Top plate of a robot's tool head: the vertical ball screw hangs from it, and the motor's mount is screwed onto it.

Datum: middle of the back frame's top edge, at its front face; x right, y rear, z up.
- Frame top: y 0 to 10, with M4 threads at (±40, 5.5) and 3 mm pins standing 5 mm high at (±28, 5.5); the right one is round, the left one has a diamond head, relieved along x.
- Screw axis (41, −20.5). Two bearings, 22 mm outside and 7 wide each, are held by a retainer on M3 screws 15 mm ahead of and behind the axis.
- Thrust 325 N, up or down.
- Motor mount: M4 at (−15, −3) and (16, −3). Hood post: M3 at (0, 5.5).
- Slide's bumper from below: M3 at (0, −23).
- Hood: inner sides 113 mm apart, M3 at y 5.5, z 6; inner front at y −41.5.
- The motor comes within y 10.4.
- 800 a year.

Two bearings make a 14 mm stack. The bore is 13.7 mm deep, so they stand 0.3 mm proud and the retainer clamps them. Below, a shoulder with a 19 mm opening carries the outer ring. With 4.3 mm left for it, the plate is 18 mm thick.

The frame supports only the rear 10 mm, so thrust tries to lever the plate off. Upward is worse: about the frame's rear edge, 325 × 30.5/4.5 = 2.2 kN, nearly all on the M4 screw beside the ball screw. Tightened to about 3.5 kN, it holds the plate down, though the joint's front edge may lift slightly at this peak.

The plate is 112.4 × 50 mm, which leaves 0.3 mm a side for the hood to slide on. It is milled from 6061-T6: bearing seat and upper threads from above, then the 3 mm dowel holes and the bumper's thread from below, and the hood's threads from the sides. The M4 heads are sunk 5 mm, out of the motor mount's way.

The model, in FreeCAD:

```python
"""Bearing plate. Carries the ball screw's thrust bearings and the motor mount. The brief's datum is at (0, 140, 756) here; the axes point the same ways."""

import FreeCAD as App
import Part
from FreeCAD import Vector

PITCH = {3: 0.5, 4: 0.7, 5: 0.8, 8: 1.25}
CLEARANCE = {3: 3.4, 4: 4.5, 5: 5.5, 8: 9}
LEAD_IN = 0.4
REAMING = 0.15
SHOULDER = 1
BLOCK_H = 16
HEAD_W = 116
HEAD_BACK = 150
HOOD_T = 1.5
HOOD_SCREW_Y, HOOD_SCREWS_Z = 145.5, (492, 626, 762)
HOOD_PLAY = 0.3  # on each side, so that the welded hood slides on
FRAME_W, FRAME_T, FRAME_Z = HEAD_W - 2 * (HOOD_T + HOOD_PLAY), 10, (470, 756)
FRAME_Y = HEAD_BACK - FRAME_T
Z_SEAT = FRAME_Y + SHOULDER
SLIDE_T = 16
SLIDE_FRONT = Z_SEAT - BLOCK_H - SLIDE_T
SLIDE_Y = SLIDE_FRONT + SLIDE_T / 2
TOP_T, TOP_FRONT, TOP_SCREW_X, TOP_PIN_X = 18, 100, 40, 28
TOP_Z = FRAME_Z[1] + TOP_T
SCREW_AT = (41, 119.5)
THRUST_D = 22
THRUST_W = 7
RETAINER_SCREW = 15
THRUST_PROUD = 0.3  # the retainer clamps the bearings in which the screw hangs; its lower end is free
MOUNT_SCREWS = [(-15, 137), (16, 137)]
UP = Vector(0, 0, 1)
DOWN = Vector(0, 0, -1)


def hole(at, d, depth, way=UP):
    """A hole sunk into the face at the given point; the face looks the given way."""
    return Part.makeCylinder(d / 2, depth, at, way * -1)


def lead_in(at, d, size=LEAD_IN, way=UP):
    return Part.makeCone(d / 2 + size, d / 2, size, at, way * -1)


def tapped(at, m, depth, way=UP):
    """A blind thread with its tap drill running on."""
    return [hole(at, m, depth, way), hole(at, m - PITCH[m], depth + 4 * PITCH[m], way)]


def dowelled(at, d, depth, way=UP, blind=True, tight=0):
    """A reamed hole for a dowel: H7, or undersize where the dowel is pressed in."""
    cuts = [hole(at, d - tight, depth, way), lead_in(at, d - tight, 0.3, way)]
    if blind:
        cuts.append(hole(at, d - REAMING, depth + 1, way))
    return cuts


half = FRAME_W / 2
part = Part.makeBox(FRAME_W, HEAD_BACK - TOP_FRONT, TOP_T, Vector(-half, TOP_FRONT, FRAME_Z[1]))

screw = Vector(*SCREW_AT, TOP_Z)
cuts = [
    hole(screw, THRUST_D, 2 * THRUST_W - THRUST_PROUD),
    hole(screw, THRUST_D - 3, TOP_T),
    lead_in(screw, THRUST_D),
]
for side in (-1, 1):
    cuts += tapped(screw + Vector(0, side * RETAINER_SCREW, 0), 3, 7)
for side in (-1, 1):
    at = Vector(side * TOP_SCREW_X, HOOD_SCREW_Y, TOP_Z)
    cuts += [hole(at, 7.5, 5), hole(at, CLEARANCE[4], TOP_T)]
for x, y in MOUNT_SCREWS:
    cuts += tapped(Vector(x, y, TOP_Z), 4, 9)
cuts += tapped(Vector(0, HOOD_SCREW_Y, TOP_Z), 3, 7)
for side in (-1, 1):
    cuts += dowelled(Vector(side * TOP_PIN_X, HOOD_SCREW_Y, FRAME_Z[1]), 3, 6, DOWN)
cuts += tapped(Vector(0, SLIDE_Y, FRAME_Z[1]), 3, 7, DOWN)
for side in (-1, 1):
    cuts += tapped(Vector(side * half, HOOD_SCREW_Y, HOOD_SCREWS_Z[2]), 3, 6, Vector(side, 0, 0))

result = part.cut(cuts).removeSplitter()
Part.show(result)
```
